- Connects a prosthetic knee to the leg's standard modular fittings. The same part serves at the knee's top and at its bottom.
- Fittings: a female receiver with a spherical seat of 24 mm radius and four M8 set screws, which press on flanks about 15° from upright and draw the joint together. It must tilt for alignment.
- Knee's top: a flat aluminium seat, 36 mm front to back and 43 across. Knee's bottom: a boss of 32 x 39. Both have four M5 threads, 12 mm to front and back and 15.5 to each side of the centre, and a central hole 12 mm across and 2 deep.
- At the bottom a loose cover's rim, with an opening of 32.3 x 39.3, surrounds the boss level with its face. This part must hold that rim.
- Load: 2,240 N along the leg, its line up to 80 mm ahead, so 180 N m of bending.
- Ten a year.

Set screws bite into the flanks, and the neck carries the bending, so the part is milled from stainless 420 and then hardened.

The pyramid stands on a dome of 24 mm radius, on which the receiver tilts. Its flanks lean 14°, the angle of a stock dovetail cutter and one degree off the standard. They run out in a 2 mm radius, which leaves a waist of 13.6 mm. If the neck took all the bending, it would see 180,000 / (13.6³ / 6) = 430 MPa, which hardened 420 stands.

The plate is 4 mm thick and 36 x 43 mm. It fills the upper seat, and at the bottom it overlaps the cover's rim by 1.85 mm on every side. Four countersunk M5 hold it. On the shorter lower boss two of them take 180 / (2 x 0.028) = 3.2 kN each. Pockets 12 mm across make room for their heads beside the dome. An 11.96 mm pilot, 1.5 mm long, centres it.

The model, in CadQuery:

```python
"""Knee pyramid."""

import math
import cadquery as cq

CLEARANCE = {2: 2.4, 2.5: 2.9, 3: 3.4, 4: 4.5, 5: 5.5, 6: 6.6, 8: 9}
SUNK_HEAD = 2.24  # ISO 10642, in diameters
SLIP = 0.04  # play of a pilot, taken off the spigot
DOME_R, DOME_SUNK, DOME_TOP = 24, 18, 3.4
PYRAMID_NECK, PYRAMID_SHOULDER, PYRAMID_TOP, PYRAMID_D, PYRAMID_HOLE = 12.5, 14, 15, 21.5, 6
PYRAMID_FLANK = 14  # 15 in the standard; the angle of a stock dovetail cutter
PYRAMID_ROOT = 2
PYRAMID_PLATE_T = 4
PYRAMID_SCREW_ROOM = 12
DRUM_HALF = 21.5
NECK_HALF = 18
KNEE_PYRAMID_HOLES, KNEE_PILOT = (12, 15.5), (12, 1.5)


def dome():
    """The spherical seat under a pyramid."""
    seat = cq.Workplane("XY").circle(DOME_R).extrude(DOME_TOP)
    return seat.intersect(cq.Workplane("XY", origin=(0, 0, -DOME_SUNK)).sphere(DOME_R))


def pyramid_half(z):
    return PYRAMID_NECK / 2 + (z - DOME_TOP) * math.tan(math.radians(PYRAMID_FLANK))


def pyramid(root=PYRAMID_ROOT):
    """A male pyramid with a waisted neck."""
    widest = pyramid_half(PYRAMID_SHOULDER)
    half = [
        (PYRAMID_D, 0),
        (PYRAMID_D, DOME_TOP),
        (PYRAMID_NECK / 2, DOME_TOP),
        (widest, PYRAMID_SHOULDER),
        (widest + PYRAMID_SHOULDER - PYRAMID_TOP, PYRAMID_TOP),
    ]
    side = (
        cq.Workplane("XZ")
        .polyline(half + [(-x, z) for x, z in half[::-1]])
        .close()
        .extrude(PYRAMID_D, both=True)
        .edges("|Y")
        .edges(cq.selectors.BoxSelector(
            (-PYRAMID_NECK / 2 - 0.1, -1, DOME_TOP - 0.1),
            (PYRAMID_NECK / 2 + 0.1, 1, DOME_TOP + 0.1),
        ))
        .fillet(root)
    )
    return (
        cq.Workplane("XY")
        .circle(PYRAMID_D / 2)
        .extrude(PYRAMID_TOP)
        .intersect(side)
        .intersect(side.rotate((0, 0, 0), (0, 0, 1), 90))
        .cut(
            cq.Workplane("XY", origin=(0, 0, PYRAMID_TOP))
            .circle(PYRAMID_HOLE / 2)
            .extrude(-PYRAMID_HOLE)
        )
    )


screws = [(x, y) for x in (-KNEE_PYRAMID_HOLES[0], KNEE_PYRAMID_HOLES[0])
          for y in (-KNEE_PYRAMID_HOLES[1], KNEE_PYRAMID_HOLES[1])]

# Countersinks in the pyramid's plate, and room for the heads beside its dome
plate = (
    cq.Workplane("XY")
    .rect(2 * NECK_HALF, 2 * DRUM_HALF)
    .extrude(-PYRAMID_PLATE_T)
    .edges("|Z")
    .fillet(3)
    .pushPoints(screws)
    .cskHole(CLEARANCE[5], SUNK_HEAD * 5, 90)
)
room = cq.Workplane("XY").pushPoints(screws).circle(PYRAMID_SCREW_ROOM / 2).extrude(DOME_TOP)
spigot = (
    cq.Workplane("XY")
    .circle((KNEE_PILOT[0] - SLIP) / 2)
    .extrude(-PYRAMID_PLATE_T - KNEE_PILOT[1])
)

result = plate.union(spigot).union(dome().cut(room)).union(pyramid())
```
